- Frame of an open motor soft starter of up to 30 kg, hung in a cabinet and liftable by hoist. 3,000 a year.
- Datum, mm: x from the centreline, h from mid-height, d forward from the cabinet plate.
- Cabinet bolts, already fitted: M8, x ±78, 395 apart in height, upper pair at h 199.
- Heat sink: back at d 5, M5 threads at x ±69, h 0 and ±85.
- Outer faces of the sides: x ±101. The right side is a separate panel, spot welded to the back.
- Screws on the left (x, h, d): rails M4 (-89, ±141, 118); tray M3 (-92.5, ±90, 224); earth lead M4 (-92.5, 106, 177); cover M4 (-87.5, 118.5 and -125.5, 253.5).
- End plates: h ±168.5, M4 at x -91.5, d 45, 109, 138, 237.
- M10 earth weld stud: x -36, h 196, its 3 mm head behind.
- Room: 470 high, 230 wide.

The whole starter hangs from this part, so the back, the left side and the four ears are one piece of 1.5 mm galvanised steel, punched and folded. A second 250 mm side on a 202 mm back would not clear the brake, hence the separate panel.

Keyholes of 20 mm drop over the upper bolt heads and narrow to 9 mm. The lower slots are open at the foot, so they slide over their bolts as the unit is lowered.

Each ear has a 15 mm lifting hole. Half of 30 kg bears on 15 × 1.5 mm: 147 / 22.5 = 6.5 MPa.

The sink's seats and the earth pad are raised by 3.5 mm. The screw heads and the 3 mm stud head then stay clear of the cabinet plate.

Tabs and ledges bent in from the left side take the other screws. Their drawn collars give 2.8 mm of thread, four turns of M4; the bare sheet would give two.

The model, in CadQuery:

```python
"""Chassis. Back, ears and left side. The brake can't close so deep a U: the right side is a piece of its own."""

import math

import cadquery as cq

SIDES = (-1, 1)
HEIGHT = 425
MID = HEIGHT / 2
T = 1.5  # sheet, and its inner bend radius
SIDE_X, SIDE_H, FOOT_H = 101, 168.5, -207.5
COVER_D = 258
DIMPLE, DIMPLE_TOP = 3, 14
LUG_D = COVER_D - T - DIMPLE
SIDE_D = LUG_D - 2 * T
LUG_X, LUG_HS, LUG_W, LUG_REACH = 87.5, (118.5, -125.5), 16, 19.5  # lugs behind the cover's dimples
EAR_TIP, EAR_ROOT = 22, 37
LIFT_H, LIFT_D, LIFT_HOLE = 180, 15, 15
FIX_X, FIX_SLOT, KEYHOLE, KEYHOLE_H, FIX_TOP, FIX_LOW, FIX_LEAD = 78, 9, 20, 185, 198.5, -192, 3  # for M8 cabinet bolts
PAD, EARTH_PAD, EARTH_AT = 3.5, (29, 22, 4), (-36, 196)  # the earth pad is closed at the top
LEDGE_FROM, LEDGE_TO, LEDGE_REACH, RELIEF = EAR_ROOT + 2.5, 245, 16, 2.5
RAIL_H, RAIL_D, RAIL_X = 141, 118, 89
TRAY_H, TRAY_D, TAB_X = 90, 224, 92.5
BOND_H, BOND_D = 106, 177
TABS = [(RAIL_H, RAIL_D, 21, 19.5, RAIL_X, 4), (-RAIL_H, RAIL_D, 21, 19.5, RAIL_X, 4), (BOND_H, BOND_D, 10, 15.5, TAB_X, 4),
        (TRAY_H, TRAY_D, 10, 15.5, TAB_X, 3), (-TRAY_H, TRAY_D, 10, 15.5, TAB_X, 3)]
LUGS = [(h, LUG_D, LUG_W, LUG_REACH, LUG_X, 4) for h in LUG_HS]
NECK = 1.3  # height of the drawn, tapped collars
CLEAR = {3: 3.4, 4: 4.5, 5: 5.5, 8: 9, 10: 11, 12: 13.5}
PLATE_SCREW_X = 91.5
REAR_SCREWS, FRONT_SCREWS = (45, 109), (138, 237)
SINK_BACK = T + PAD
LEG_X = 69
LEG_H = 85
SINK_SCREWS = [(s * LEG_X, h) for s in SIDES for h in (-LEG_H, 0, LEG_H)]  # M5 with a locking patch


def mirrored(half):
    """A whole outline from its right half."""
    return half + [(-x, y) for x, y in reversed(half) if x]


def flange(at, run, inward, width, reach, t=T):
    """A square bend and its leg. It begins on the outer face at `at`, where the sheet runs on toward `run`."""
    c = math.sqrt(0.5)
    return (
        cq.Workplane(cq.Plane(at, run, cq.Vector(*run).cross(cq.Vector(*inward))))
        .moveTo(0, 0)
        .threePointArc((2 * t * c, 2 * t * (1 - c)), (2 * t, 2 * t))
        .lineTo(2 * t, reach)
        .lineTo(t, reach)
        .lineTo(t, 2 * t)
        .threePointArc((t * c, t * (2 - c)), (0, t))
        .close()
        .extrude(width / 2, both=True)
    )


def side_edge(low):
    """The end of a side's flat, from the corner `low` to the front, as (h, d)."""
    root = SIDE_H - 2 * T
    return [(low, EAR_ROOT), (root - 1, EAR_ROOT), (root - 1, LEDGE_FROM), (root, LEDGE_FROM), (root, SIDE_D)]


def side_wall(outline):
    """The left side with its tabs, lugs, ledges and tapped collars, drawn on the right and mirrored below."""
    taps = [((x, h, d), (0, 0, -1), m) for h, d, _, _, x, m in TABS + LUGS]
    taps += [((PLATE_SCREW_X, s * SIDE_H, d), (0, -s, 0), 4) for s in SIDES for d in REAR_SCREWS + FRONT_SCREWS]
    wall = cq.Workplane("YZ", origin=(SIDE_X - T, 0, 0)).polyline(outline).close().extrude(T)
    for h, d, width, reach, _, _ in TABS:
        wall = (
            wall.moveTo(h, d - 2 * T + (reach + RELIEF) / 2)
            .rect(width + 2 * RELIEF, reach + RELIEF)
            .cutBlind(T)
        )
    for h, d, width, reach, _, _ in TABS + LUGS:
        wall = wall.union(flange((SIDE_X, h, d - 2 * T), (0, 0, 1), (-1, 0, 0), width, reach))
    for s in SIDES:
        wall = wall.union(
            flange((SIDE_X, s * (SIDE_H - 2 * T), (LEDGE_FROM + LEDGE_TO) / 2), (0, s, 0), (-1, 0, 0), LEDGE_TO - LEDGE_FROM, LEDGE_REACH)
        )
    for at, way, m in taps:
        plane = cq.Plane(at, (1, 0, 0), way)
        wall = wall.union(cq.Workplane(plane).circle((m + T) / 2).extrude(T + NECK))
        wall = wall.cut(cq.Workplane(plane).circle(m / 2).extrude(T + NECK))
    return wall


def pads(z):
    """The earth pad and the seats of the heat sink, standing on height z."""
    earth = (
        cq.Sketch()
        .rect(EARTH_PAD[0] + 2 * PAD, EARTH_PAD[1] + 2 * PAD)
        .vertices()
        .fillet(EARTH_PAD[2] + PAD)
    )
    seats = (
        cq.Workplane(origin=(0, 0, z))
        .pushPoints(SINK_SCREWS)
        .circle(DIMPLE_TOP / 2 + PAD)
        .extrude(PAD, taper=45)
    )
    return seats.union(cq.Workplane(origin=(*EARTH_AT, z)).placeSketch(earth).extrude(PAD, taper=45))


x = SIDE_X - 2 * T
chassis = (
    cq.Workplane("XY")
    .moveTo(0, FOOT_H)
    .rect(x, MID - FOOT_H, centered=False)
    .extrude(T)
    .moveTo(FIX_X, KEYHOLE_H)
    .circle(KEYHOLE / 2)
    .cutBlind(T)
    .moveTo(FIX_X, (KEYHOLE_H + FIX_TOP) / 2)
    .slot2D(FIX_TOP - KEYHOLE_H + FIX_SLOT, FIX_SLOT, 90)
    .cutBlind(T)
    .moveTo(FIX_X, FOOT_H)
    .slot2D(2 * (FIX_LOW - FOOT_H) + FIX_SLOT, FIX_SLOT, 90)
    .cutBlind(T)
    .moveTo(FIX_X, FOOT_H)
    .polygon(4, FIX_SLOT + 2 * FIX_LEAD)
    .cutBlind(T)
)
for s, tip in zip(SIDES, (FOOT_H, MID)):
    ear = (
        cq.Workplane("YZ", origin=(SIDE_X - T, 0, 0))
        .polyline([(s * SIDE_H, 2 * T), (tip, 2 * T), (tip, EAR_TIP), (s * SIDE_H, EAR_ROOT)])
        .close()
        .moveTo(s * LIFT_H, LIFT_D)
        .circle(LIFT_HOLE / 2)
        .extrude(T)
    )
    bend = flange((x, (tip + s * SIDE_H) / 2, 0), (1, 0, 0), (0, 0, 1), abs(tip) - SIDE_H, 3 * T)
    chassis = chassis.union(bend).union(ear)
chassis = chassis.mirror("YZ", union=True)

chassis = chassis.union(flange((-x, 0, 0), (-1, 0, 0), (0, 0, 1), 2 * SIDE_H, 3 * T))
chassis = chassis.union(side_wall(mirrored([(SIDE_H, 2 * T), *side_edge(SIDE_H)])).mirror("YZ"))
chassis = (
    chassis.pushPoints([(x, SIDE_H - RELIEF / 2), (x, RELIEF / 2 - SIDE_H)])
    .rect(2, RELIEF)
    .cutBlind(T)
)

chassis = chassis.union(pads(T)).cut(pads(0))
chassis = (
    chassis.pushPoints(SINK_SCREWS)
    .circle(CLEAR[5] / 2)
    .cutBlind(SINK_BACK)
    .pushPoints([EARTH_AT])
    .circle(5)
    .cutBlind(SINK_BACK)
)

result = chassis
```
